Left side of an open rack for 15 wafer frames. Origin: table, mid-depth, centre plane; −x outward, −y front; mm.
- Body limits: x −179, y ±186, stacking face z 192.5.
- Frames: edges x −173, 1 play, 1.5 thick, undersides z 32.7 + 8.6n ±0.05, arriving 0.5 off level.
- Bridge: shoulder x −167, y ±53, z 180.5–192.5; 2 mm floor runs on 3; M5 threads y ±29.5, z 186.5.
- Bars 20 × 6: y −60 and 90, z 7, ending x −176; M3 threads from below, x −171.5.
- Stop: back x −174, y 158.3–168.3, z 18–168; M3 threads from behind, x −171, z 22 and 164.
- Cover: 4 thick, underside z 168.5, edge x −175.5; M4 set screws x −173, y −152 and 146.
- Stacking pins: 5 across, 5 proud, x −173, y 0, above and below.
- 170 N down, 190 N up at bridge; 60 °C washing; 500 yearly.

Fifteen shelves within 0.05 mm rule out an as-extruded profile, so I mill the plate from 6061-T6 in one zero and anodise it against washing. Between x −167 and −179 it is 12 mm thick. Grooves 7 deep give the frames their 1 mm of play and leave 5 mm of wall. At 6.5 high they leave 2.1 mm ribs, which taper over the front 20 mm to catch a frame that arrives off level.

The stop's seat crosses the grooves at their own depth and backs the stop on its rear wall. The cover's groove is 9 deep, so the sheet keeps 0.5 mm at its edge. The bridge's floor enters a 2.4 mm groove, with 0.4 to spare for an uneven part. The bars sit in blind pockets, so the outer face shows only the two M5 counterbores.

The foot has a vee socket, open inward so that it drains, with a round root 0.25 mm clear of the pin and a 1.5 mm chamfer to find it.

The part in CadQuery (millimetres):

```python
"""Left plate."""

from math import radians, sin, sqrt, tan
import cadquery as cq

WIDTH, DEPTH, HEIGHT, PLATE = 358, 372, 192.5, 12
INNER = WIDTH / 2 - PLATE
FRONT, REAR = -DEPTH / 2, DEPTH / 2
CORNER_R = 1.5
BEVEL = 4
CLEARANCE = {3: 3.4, 5: 5.5}
COUNTERBORE = {3: (6, 3.5), 5: (9.5, 5.5)}
COUNTERSINK = 7
FRAME_FLATS = 346
FRAME_D = 434
FRAME_PLAY = 1  # at each side
SLOTS, PITCH, FIRST_SLOT, SLOT_W = 15, 8.6, 32.7, 6.5
SLOT_DEEP = FRAME_FLATS / 2 + FRAME_PLAY - INNER
LEAD_IN, LEAD_L = 0.8, 20  # each rib's nose is a straight taper, above and below, that runs past the bevel
DUST_Z, DUST_GROOVE_W, DUST_GROOVE_DEEP = 168.5, 10, 9
SET_SCREW, SET_SCREW_L, SET_SCREW_MOUTH = 4, 16, 4.6
SET_SCREW_Y = (-152, 146)
PIN_D = 5
PIN_SUNK = 8
SOCKET_H = 10
SOCKET_R, SOCKET_FLARE, SOCKET_CHAMFER = PIN_D / 2 + 0.25, 20, 1.5  # it leads the pin below to a seat
BAR_W, BAR_T, BAR_R, BAR_Y, BAR_Z = 20, 6, 2.5, (-60, 90), 7
BAR_SUNK, SEAT_PLAY = 9, 0.2  # each end sits in a blind pocket
BAR_SCREW, BAR_SCREW_L, BAR_SCREW_X = 3, 10, 4.5  # screwed from below
BAR_SCREW_HOLE = BAR_SCREW_L + 2
BRIDGE_W = 106
BRIDGE_H = 12
FLOOR = 2
RIB_Y = 29.5
BRIDGE_Z = HEIGHT - BRIDGE_H
TONGUE_L, TONGUE_T, TONGUE_PLAY = 3, FLOOR, 0.4  # the extruded floor runs on into a groove in each plate
BRIDGE_SCREW = 5
LOCK_Y = -165
WIRE = 4  # thickness of the wire lock across the mouth, against which the frames' front flats rest
FRAME_Y = LOCK_Y + WIRE / 2 + FRAME_FLATS / 2
STOP_W = 18
STOP_T = 10
STOP_BEVEL = 2.5
STOP_Z = 93
STOP_TIP = INNER + SLOT_DEEP - STOP_W
STOP_Y = FRAME_Y + sqrt((FRAME_D / 2) ** 2 - STOP_TIP ** 2) - STOP_BEVEL + STOP_T / 2
STOP_SCREW = 3
STOP_SCREW_X, STOP_SCREW_SPAN = 4, 142
STOP_SCREW_Z = (STOP_Z - STOP_SCREW_SPAN / 2, STOP_Z + STOP_SCREW_SPAN / 2)
SIDES = (-1, 1)


def slot_outline():
    """A frame slot, from its shelf up, with a flared mouth."""
    throat = FRONT + LEAD_L
    return [
        (FRONT, -LEAD_IN), (throat, 0), (REAR, 0),
        (REAR, SLOT_W), (throat, SLOT_W), (FRONT, SLOT_W + LEAD_IN),
    ]


def socket_sketch(run_out, radius=SOCKET_R):
    """A vee from the inner face, with its round root under the stacking pin."""
    apex = PLATE / 2 + radius / sin(radians(SOCKET_FLARE))
    half = (apex + run_out) * tan(radians(SOCKET_FLARE))
    start = (-run_out, -half)
    return cq.Sketch().polygon([start, (apex, 0), (-run_out, half), start]).vertices(">X").fillet(radius)


# inner face at x = 0, outer face at x = PLATE
plate = (
    cq.Workplane("XY")
    .box(PLATE, DEPTH, HEIGHT, centered=(False, True, False))
    .edges("|X")
    .fillet(CORNER_R)
)

# bevelled mouth
plate = plate.cut(
    cq.Workplane("XY")
    .polyline([(0, FRONT), (BEVEL, FRONT), (0, FRONT + BEVEL)])
    .close()
    .extrude(HEIGHT)
)

# frame slots, and the rear stop's seat across them
slot = cq.Workplane("YZ").polyline(slot_outline()).close().extrude(SLOT_DEEP)
for i in range(SLOTS):
    plate = plate.cut(slot.translate((0, 0, FIRST_SLOT + i * PITCH)))
plate = plate.cut(
    cq.Workplane("YZ")
    .center(STOP_Y - SEAT_PLAY, DUST_Z / 2)
    .rect(STOP_T + 2 * SEAT_PLAY, DUST_Z)
    .extrude(SLOT_DEEP)
)

# dust plate groove
plate = plate.cut(
    cq.Workplane("YZ")
    .center(0, DUST_Z + DUST_GROOVE_W / 2)
    .rect(DEPTH, DUST_GROOVE_W)
    .extrude(DUST_GROOVE_DEEP)
)

# groove for the bridge's tongue
plate = plate.cut(
    cq.Workplane("YZ")
    .center(0, BRIDGE_Z + (TONGUE_T + TONGUE_PLAY) / 2)
    .slot2D(BRIDGE_W + TONGUE_T + TONGUE_PLAY, TONGUE_T + TONGUE_PLAY)
    .extrude(TONGUE_L + SEAT_PLAY)
)

# bar pockets
plate = plate.cut(
    cq.Workplane("YZ")
    .pushPoints([(y, BAR_Z + SEAT_PLAY) for y in BAR_Y])
    .rect(BAR_W + 2 * SEAT_PLAY, BAR_T + 2 * SEAT_PLAY)
    .extrude(BAR_SUNK + SEAT_PLAY)
    .edges("|X")
    .fillet(BAR_R)
)

# stacking socket
plate = plate.cut(cq.Workplane("XY").placeSketch(socket_sketch(0)).extrude(SOCKET_H))
plate = plate.cut(
    cq.Workplane("XY")
    .placeSketch(socket_sketch(PLATE, SOCKET_R + SOCKET_CHAMFER))
    .extrude(SOCKET_CHAMFER, taper=45)
)

# top edge: stacking pin and set screws
top = cq.Workplane("XY", origin=(0, 0, HEIGHT))
plate = plate.copyWorkplane(top).pushPoints([(PLATE / 2, 0)]).hole(PIN_D, PIN_SUNK)
plate = (
    plate.copyWorkplane(top)
    .pushPoints([(PLATE / 2, y) for y in SET_SCREW_Y])
    .cskHole(SET_SCREW, SET_SCREW_MOUTH, 90, depth=SET_SCREW_L)
)

# screws for bridge, bars and stop
bore, deep = COUNTERBORE[BRIDGE_SCREW]
plate = (
    plate.copyWorkplane(cq.Workplane("YZ", origin=(PLATE, 0, 0)))
    .pushPoints([(s * RIB_Y, HEIGHT - BRIDGE_H / 2) for s in SIDES])
    .cboreHole(CLEARANCE[BRIDGE_SCREW], bore, deep, depth=PLATE)
)
plate = (
    plate.copyWorkplane(cq.Workplane("YX"))
    .pushPoints([(y, BAR_SCREW_X) for y in BAR_Y])
    .cskHole(CLEARANCE[BAR_SCREW], COUNTERSINK, 90, depth=BAR_SCREW_HOLE)
)
bore, deep = COUNTERBORE[STOP_SCREW]
plate = (
    plate.copyWorkplane(cq.Workplane("ZX", origin=(0, REAR, 0)))
    .pushPoints([(z, STOP_SCREW_X) for z in STOP_SCREW_Z])
    .cboreHole(CLEARANCE[STOP_SCREW], bore, deep, depth=REAR - STOP_Y)
)

result = plate.mirror("YZ")
```
